The camera of an underfloor rover looks out through a round hole in the head's front plate. Its lens stands out beyond the plate and needs a sealed, shaded cover with a window. We need 20 a year. Heights count outward from the plate's face, z = 0.

- Plate: 3 mm thick, with a 33 mm hole that must centre the cover on the lens.
- Two M3 camera screws come through the plate from behind, 39 mm apart across the hole, and reach z = 5. They should hold the cover too.
- Lens: 29 mm across, ending at z = 25; the front of its glass is at z = 22.5.
- Window: glass, 37.5 mm across and 2 mm thick, exchangeable from the front.
- A cone of view 90° wide from the front of the glass stays free.
- Lamps shine close by; stray light must not reach the lens.
- Dust and water jets, IP65.

All working faces share the lens's axis, so the hood is turned from 6061 bar, 45 mm across and 38 mm long. A spigot 2.5 mm long centres it in the plate. Two blind M3 threads in its back take the camera screws, so plate, camera and hood are held by one pair. Sealant under the hood's back, carried round outside both screws, shuts the joint with the plate against water.

The bore is 31 mm, 1 mm clear of the lens all round. The window sits at z = 27, 2 mm beyond the lens. Under it an O-ring of 1.5 mm cord lies in a recess 1.15 mm deep, squeezed by 23%. An M39 x 0.75 thread in the mouth takes a bought ring that clamps the glass, so a scratched window is changed from the front.

The mouth runs 9 mm past the window to shade it. From the glass its rim still leaves about 103° free, more than the 90° asked. The inside is painted matt black against stray light, with seal and threads masked. That leaves 5 mm of bright thread ahead of the ring, so it is darkened with a thin matt black ink, which still lets the ring pass. Beside the thread's run-out the wall is 2.8 mm.

The model, in build123d:

```python
"""Lens hood."""

from build123d import *

PITCH = {2.5: 0.45, 3: 0.5, 4: 0.7, 5: 0.8}  # ISO metric coarse
FINE_PITCH = 0.75  # the window ring's thread
LEAD_IN = 0.5
SLIDE_FIT = 0.02  # taken off each side of the spigot
HOOD_D = 45
HOOD_L = 38
HOOD_SPIGOT = (33, 2.5)
HOOD_BORE = 31
HOOD_THREAD = 39  # M39 x 0.75
HOOD_SCREW_X = 19.5
WINDOW = (37.5, 2, 27)  # diameter, thickness, seat
HOOD_RELIEF = (WINDOW[2] + WINDOW[1] - 0.5, WINDOW[2] + WINDOW[1] + 1.5)  # under the thread
WINDOW_GLAND = (36.4, 1.15)  # diameter, depth
BELOW = (Align.CENTER, Align.CENTER, Align.MAX)
UP = (0, 0, 1)
DOWN = (0, 0, -1)


def facing(point, way):
    """A place on a face; its z points out of the work."""
    return Location(Plane(point, z_dir=way))


def on(points, z, way=UP):
    return [facing((x, y, z), way) for x, y in points]


def hole(d, depth):
    Cylinder(d / 2, depth, align=BELOW, mode=Mode.SUBTRACT)


def tapped(d, depth):
    """A blind thread, with the tap drill's run-out under it."""
    hole(d, depth)
    hole(d - PITCH[d], depth + 2 * PITCH[d])


def outline(points, plane=Plane.XY):
    """A sketch through (u, v) corners; a third number rounds that corner."""
    with BuildSketch() as sketch:
        Polygon(*[p[:2] for p in points], align=None)
        for u, v, radius in (p for p in points if len(p) == 3):
            fillet(sketch.vertices().sort_by_distance((u, v, 0))[0], radius)
    face = sketch.face()
    return plane * (face if face.normal_at().Z > 0 else -face)


def section(points):
    """The half section of a turned piece, from (diameter, z) corners."""
    return outline([(d / 2, *rest) for d, *rest in points], Plane.XZ)


def hood_inside():
    bed, core = WINDOW[2], HOOD_THREAD - FINE_PITCH
    gland, relief = bed - WINDOW_GLAND[1], HOOD_RELIEF
    return [(HOOD_BORE, -HOOD_SPIGOT[1]), (HOOD_BORE, gland), (WINDOW_GLAND[0], gland), (WINDOW_GLAND[0], bed), (core, bed), (core, relief[0]),
            (HOOD_THREAD + 0.4, relief[0]), (HOOD_THREAD + 0.4, relief[1]), (HOOD_THREAD, relief[1]), (HOOD_THREAD, HOOD_L)]


spigot, length = HOOD_SPIGOT[0] - 2 * SLIDE_FIT, HOOD_SPIGOT[1]
with BuildPart() as hood:
    revolve(section([(spigot - 0.6, -length), (spigot, 0.3 - length), (spigot, 0), (HOOD_D, 0), (HOOD_D, HOOD_L - LEAD_IN), (HOOD_D - 2 * LEAD_IN, HOOD_L)] + hood_inside()[::-1]), Axis.Z)
    with Locations(*on([(-HOOD_SCREW_X, 0), (HOOD_SCREW_X, 0)], 0, DOWN)):
        tapped(3, 6.5)

result = hood.part
```
